Small window frames, 300 x 300 and about 5 kg, would drop into the gap in the middle of our sealing table. Two bars across the table, one each side of an air clamp, are to carry them; this is that bar, 120 a year.

Take the table's middle as datum. The bar stands on four spacers, 14 in diameter, at -692, -224, 244 and 713. Each is held by an M6 screw from above. The spacers' tops are 10 below the level at which a clip-on polyethylene cap sits. The cap is 1,514 long, made for a bar 20 wide, and grips its sides 4 deep. Frames slide over it, so nothing may stand above the bar.

A small frame puts 25 N on one bar between two spacers. Under the largest frame each bar gets about 170 N, spread along it. Silicone drips are scraped off now and then.

The cap asks for a bar 20 wide and the spacers leave a height of 10, which is a stock aluminium flat. In 6063-T6 it needs no coating indoors. It is sawn to 1,514, the length of the cap.

The longest span between spacers is 469. With 25 N in its middle the bar sags 25 x 469³ / (48 x 69,000 x 1,667) = 0.47 mm, taken as hinged at the spacers. The largest frame's 170 N, spread along the bar, gives about 0.6 mm.

The screw heads must lie below the cap. Each hole has a counterbore 11 wide and 6.5 deep, which sinks a 6 mm head by 0.5. Under it 3.5 of metal remain, clamped straight onto the spacer, so they don't bend. Beside it 4.5 are left on each side. The counterbores are milled and the 6.6 holes drilled through them.

The part in FreeCAD (millimetres):

```python
"""Support bar."""

import FreeCAD as App
import Part
from FreeCAD import Vector

CLEAR = {3: 3.4, 4: 4.5, 5: 5.5, 6: 6.6, 8: 9, 10: 11}
COUNTERBORE = {4: (8, 4.5), 5: (10, 5.5), 6: (11, 6.5)}
BED_W = 1600
TABLE_X = BED_W / 2
CHANNEL_TOP = 40
FENCE_X = TABLE_X - CHANNEL_TOP
CLAMP_START = -662
CLAMP_STROKE = 1225
CLAMP_SLIDER = 120
CLAMP_RUN = CLAMP_STROKE + CLAMP_SLIDER
CLAMP_FEET = (-30, CLAMP_RUN + 30)
CLAMP_PAD_XS = [CLAMP_FEET[0] + k * (CLAMP_FEET[1] - CLAMP_FEET[0]) // 3 for k in range(4)]
SUPPORT = (20, 10)
DOWN = Vector(0, 0, -1)


def holes(places, d, depth):
    return [Part.makeCylinder(d / 2, depth, place, DOWN) for place in places]


def counterbores(places, size, depth):
    return holes(places, *COUNTERBORE[size]) + holes(places, CLEAR[size], depth)


FACING_L = 2 * (FENCE_X - 3)

bar = Part.makeBox(FACING_L, *SUPPORT, Vector(-FACING_L / 2, -SUPPORT[0] / 2, 0))
places = [Vector(CLAMP_START + x, 0, SUPPORT[1]) for x in CLAMP_PAD_XS]

result = bar.cut(counterbores(places, 6, SUPPORT[1])).removeSplitter()
Part.show(result)
```
